Two actuators lift a sweeper's hopper. Each is anchored to the chassis by a pin between two lugs. The same lug should also hold two small springs elsewhere, so a machine takes six: 1,200 a year.

As an anchor, measured from the pin's axis:
- The pin is 12 mm. It carries an actuator eye 28 mm wide and 28 mm across, between two lugs whose faces are 30 mm apart.
- The chassis tube's top face lies 30 mm below. The tube is 40 mm wide, with corners rounded at 3 mm.
- The actuator pulls up with 6,000 N, shared by two lugs, within 8° of upright.

As a spring holder:
- A 12 mm post end sits 30 mm from a tube's face and takes 190 N. The spring pulls along that face, 33 mm out from the lug's side.

Both holes of a pair must line up. Expect spray and washing.

Each lug takes 3,000 N, so a flat plate is enough. I cut it by laser from 8 mm S235, which welds straight to the chassis. The program draws the finished 12 mm hole; the laser cuts it at 11 mm, to leave stock. It is drilled and reamed in line with its partner after welding, as welding would spoil a finished bore. A spring lug's hole is only drilled to 12 mm, for its post. Powder coat follows, with the reamed bores plugged: 0.08 mm of coat all round would narrow them by 0.16 mm and keep the pin out. That leaves them bare to spray and washing, so the pin goes in with waterproof grease.

The foot is 34 mm wide. That is exactly the flat left on a 40 mm tube between its 3 mm corners, so the weld never has to bridge a rounding. Toward the top the plate narrows to 32 mm and ends 16 mm above the pin, with 14 mm corner radii.

Beside the 12 mm hole about 165 mm² remain: 3,000 / 165 = 18 MPa. The pin presses on the hole with 3,000 / (12 × 8) = 31 MPa. That is low. The spring pulls sideways, 37 mm from the middle of the plate. At the foot, whose section modulus is 1,541 mm³ in bending and about 620 mm³ in twist, that gives 190 × 30 / 1,541 = 4 MPa and 190 × 37 / 620 = 11 MPa. So the spring post needs no lug of its own. The outline is symmetric, and one piece serves left and right.

The part in CadQuery (millimetres):

```python
"""Hoist lug."""

import cadquery as cq

FRAME_TOP = 500
PLATE_T = 8
HOIST_FOOT = (1130, 530)


def lug(reach, d, half=24, tip=15, t=PLATE_T):
    """A lug whose hole lies at the origin and whose welded foot lies reach below it."""
    return (
        cq.Workplane("XY")
        .polyline([(half, -reach), (tip, tip), (-tip, tip), (-half, -reach)])
        .close()
        .extrude(t)
        .edges("|Z")
        .edges(">Y")
        .fillet(tip - 2)
        .faces(">Z")
        .workplane(origin=(0, 0, 0))
        .hole(d)
    )


def make_hoist_lug():
    return lug(HOIST_FOOT[1] - FRAME_TOP, 12, 17, 16)


result = make_hoist_lug()
```
